The front of a small cart needs a piece that meets walls first and seats a sensor. The datum is the front axle's line, at the level of the two flat arm tops that it stands on. M3 screws go through the arms 6.5 mm ahead and 21.3 mm either side of the centreline. Between the arms, a servo 12.2 mm wide and its screw head rise above that level as far as 10.6 mm ahead. The sensor takes two M2.5 screws 22 mm apart, 33.2 mm ahead, on a face 15.5 mm up. At full lock the tyres reach 37.2 mm ahead and come within 44 mm of the centreline. A wall pushes rearward with 60 N at the sensor seat's height. Ten a year.

Two flat seats at different heights call for a step, so this is one 1.5 mm sheet, laser-cut and bent twice by 80°. 5052 aluminium takes those bends at an inside radius of one thickness.

The shelf ends 38 mm ahead, 0.8 mm in front of a turned tyre. A notch 30.4 mm wide, cut forward to 11 mm ahead, clears the servo and leaves a lug on each arm. The plate narrows from 53 mm at the lugs to 38 mm at the shelf, well inside the wheels' sweep.

The wall's push acts 14 mm above the lower sheet and bends the lugs, which are weakest across their 3.4 mm holes. There 2 × 7.9 mm of width remains: 60 × 14 / 5.9 = 142 MPa, against a yield of about 190. The sensor's holes are 2.7 mm, and the front corners are rounded to 3 mm for hands.

CAD program (CadQuery, mm):

```python
"""Nose plate. The origin lies under the plate, on the front axle."""

from math import radians, sin, tan
import cadquery as cq

SIDES = (1, -1)  # left, right
CLEARANCE = {2: 2.2, 2.5: 2.7, 3: 3.2}
CORNER_R = 2
ARM_SCREW = (6.5, 21.3)
NOSE_T = 1.5
NOSE_LUG_X, NOSE_NOTCH_X, NOSE_TAPER_X = 0, 11, 11.5  # from the front axle
NOSE_BEND_X, NOSE_END_X = 22.5, 38
NOSE_RISE, NOSE_ANGLE = 14, 80
NOSE_W = (53, 46, 38)  # at the lugs, the lower bend and the shelf
NOSE_NOTCH_W, NOSE_R = 30.4, 3
NOSE_HOLE, NOSE_HOLE_D = (33.2, 11), CLEARANCE[2.5]
SHEET_HOLE_D = 3.4


def pairs(*points):
    """Each point and its twin on the other side."""
    return [(x, side * y) for x, y in points for side in SIDES]


NOSE_SHELF_X = NOSE_BEND_X + NOSE_RISE / tan(radians(NOSE_ANGLE))
NOSE_SETBACK = 1.5 * NOSE_T * tan(radians(NOSE_ANGLE / 2))  # from a corner of the middle line to where its bend begins

lugs, waist, shelf = (w / 2 for w in NOSE_W)
mid, climb = NOSE_T / 2, NOSE_SETBACK * sin(radians(NOSE_ANGLE))

# the bent sheet, seen from the side
shift = mid * tan(radians(NOSE_ANGLE / 2))  # from a corner of the middle line to those of the two skins, along x
low_outer, low_inner = (NOSE_BEND_X + shift, 0), (NOSE_BEND_X - shift, NOSE_T)
high_outer, high_inner = (NOSE_SHELF_X - shift, NOSE_RISE + NOSE_T), (NOSE_SHELF_X + shift, NOSE_RISE)
plate = (
    cq.Workplane("XZ")
    .polyline([
        (NOSE_LUG_X, 0), low_outer, high_inner, (NOSE_END_X, NOSE_RISE),
        (NOSE_END_X, NOSE_RISE + NOSE_T), high_outer, low_inner, (NOSE_LUG_X, NOSE_T),
    ])
    .close()
    .extrude(lugs, both=True)
)
for (x, z), radius in (
    (low_outer, 2 * NOSE_T),
    (low_inner, NOSE_T),
    (high_outer, 2 * NOSE_T),
    (high_inner, NOSE_T),
):
    plate = plate.edges("|Y").edges(cq.selectors.NearestToPointSelector((x, 0, z))).fillet(radius)

half = [(NOSE_NOTCH_X, NOSE_NOTCH_W / 2), (NOSE_LUG_X, NOSE_NOTCH_W / 2), (NOSE_LUG_X, lugs), (NOSE_TAPER_X, lugs), (NOSE_BEND_X - NOSE_SETBACK, waist),
        (NOSE_SHELF_X + NOSE_SETBACK, waist), (NOSE_SHELF_X + NOSE_SETBACK, shelf), (NOSE_END_X, shelf)]
plan = (
    cq.Workplane("XY")
    .polyline([(x, -y) for x, y in half] + half[::-1])
    .close()
    .extrude(2 * NOSE_RISE)
    .edges("|Z").edges(">X").fillet(NOSE_R)
    .edges("|Z").filter(lambda e: e.Center().x < NOSE_NOTCH_X + 0.1).fillet(CORNER_R)
)

# the riser narrows on to the shelf
half = [(lugs, 0), (lugs, mid + climb), (waist, mid + climb), (shelf, mid + NOSE_RISE - climb), (shelf, 2 * NOSE_RISE)]
front = (
    cq.Workplane("YZ")
    .polyline(half + [(-y, z) for y, z in half[::-1]])
    .close()
    .extrude(NOSE_END_X)
)

arm_holes = cq.Workplane("XY").pushPoints(pairs(ARM_SCREW)).circle(SHEET_HOLE_D / 2).extrude(2 * NOSE_RISE)
nose_holes = cq.Workplane("XY").pushPoints(pairs(NOSE_HOLE)).circle(NOSE_HOLE_D / 2).extrude(2 * NOSE_RISE)

result = plate.intersect(plan).intersect(front).cut(arm_holes).cut(nose_holes)
```
